In a push-button terminal, this part presses a field wire of 0.5 to 2.5 mm² against a brass wall. A 50 N pull must not free a 2.5 mm² wire.

Depths count from the rear wall of the brass channel, heights from the face where the wire enters.

- Rear wall: 3.1 to 22.4 mm high.
- Front wall: 12.4 mm deep, 5.7 to 16.9 mm high. The wire rises along it, out of a 2.7 mm bore.
- Post: 2.3 mm thick, 1.5 mm deep and 4.5 mm high.
- Button's lug: 0.5 mm radius, at rest 8.85 mm deep and 7.2 mm high. It moves 2.9 mm towards the rear and must then have cleared the wire's path, with 30 N by hand at most.
- Floor: 3 mm high under the bow, out to 3.8 mm deep. It carries the leaf when the wire is pulled.
- Room: 6 mm across, and up to 22.5 mm high.

The terminal works from −40 to +70 °C. A heater has five of them, which makes 100,000 springs a year.

A pull on the wire should tighten the grip, so a straight leaf points along the wire's way in. It stands at 55° to the bare wall, and at about 41° to a 2.5 mm² wire. The part is sheared from 301 strip, 5.4 mm wide and rolled to a tensile strength of at least 1,700 MPa, and formed. Stainless steel needs no plating on its cut edges.

- **Thickness, 0.3 mm:** with a 2.5 mm² wire in, the line from the leaf's edge to the bow's middle stands at about 48° to the wire, so a 50 N pull can load the leaf with 50 / cos 48° = 75 N. As a pinned strut 12.3 mm long, it buckles at about 150 N. At 0.25 mm that would be 87 N, with little in hand.
- **Bow:** its 1.2 mm inside radius fits round the post, and is four times the thickness, as hard strip needs.
- **Back leg:** it leans 10° off the rear wall and returns to it on a heel. It thus bends along with the leaf, which lowers the stress at full opening. That is estimated at 1,400 MPa, and the push at 22 N; both are to be tested. Ordinary full-hard 301 yields at some 965 MPa and would take a set, hence the harder temper.

The weak point is the leaf's edge. It needs an estimated friction of 0.6 to 0.8 to hold 50 N, so a pull test must confirm it.

The part in OpenSCAD (millimetres):

```openscad
// Clamp spring. A straight leaf that wedges the wire, and a back leg that stands off on its heel and flexes with it.
// Drawn as it sits, with the leaf on the bare front wall; free, the leaf stands 6° further out, at 61° to that wall.
// The origin is the bow's middle, 1.5 mm deep and 4.5 mm high; +Y points to the rear wall, +Z along the wire's way in.
// BOW_Y and CLAMP_Y count from the pole's back, 1.8 mm behind the face of the channel's rear wall.

$fn = 96;

POLE_D = 16;
POLE_WALL = 1;
LEAF_T = 0.3;
LEAF_W = 5.4;
LEAF_R = 1.2;
LEAF_BACK = 14.6;
LEAN = 10;
HEEL = 50;
BITE = 55;
CONTACT_T = 0.8;
BOW = LEAF_R + LEAF_T;
BOW_Y = POLE_WALL + CONTACT_T + BOW;
POLE_FRONT = POLE_D - POLE_WALL;
CLAMP_Y = POLE_FRONT - CONTACT_T;
LEAF_L = (CLAMP_Y - BOW_Y - BOW * cos(BITE)) / sin(BITE);
KNEE_OFF = BOW + LEAF_BACK * sin(LEAN) - (BOW + LEAF_R) * cos(LEAN);  // the knee's centre, from the contact's rear wall
HEEL_L = (KNEE_OFF + LEAF_R * cos(HEEL)) / sin(HEEL);

function polar(r, a) = r * [cos(a), sin(a)];

function arc(c, r, from, to) =
    let (n = ceil($fn * abs(to - from) / 360))
    [for (i = [0:n]) c + polar(r, from + (to - from) * i / n)];

function reverse(pts) = [for (i = [len(pts) - 1:-1:0]) pts[i]];

knee = polar(BOW + LEAF_R, LEAN) + polar(LEAF_BACK, 90 + LEAN);

// One face of the strip, from the leaf's tip round the bow and the knee to the heel
function face(bow_r, knee_r) = concat(
    [polar(bow_r, BITE - 180) + polar(LEAF_L, 90 + BITE)],
    arc([0, 0], bow_r, BITE - 180, LEAN),
    arc(knee, knee_r, 180 + LEAN, 180 - HEEL),
    [knee + polar(knee_r, 180 - HEEL) + polar(HEEL_L, 90 - HEEL)]
);

module spring() {
    rotate([90, 0, 90])
        linear_extrude(LEAF_W, center = true)
            polygon(concat(face(BOW, LEAF_R), reverse(face(LEAF_R, BOW))));
}

spring();
```
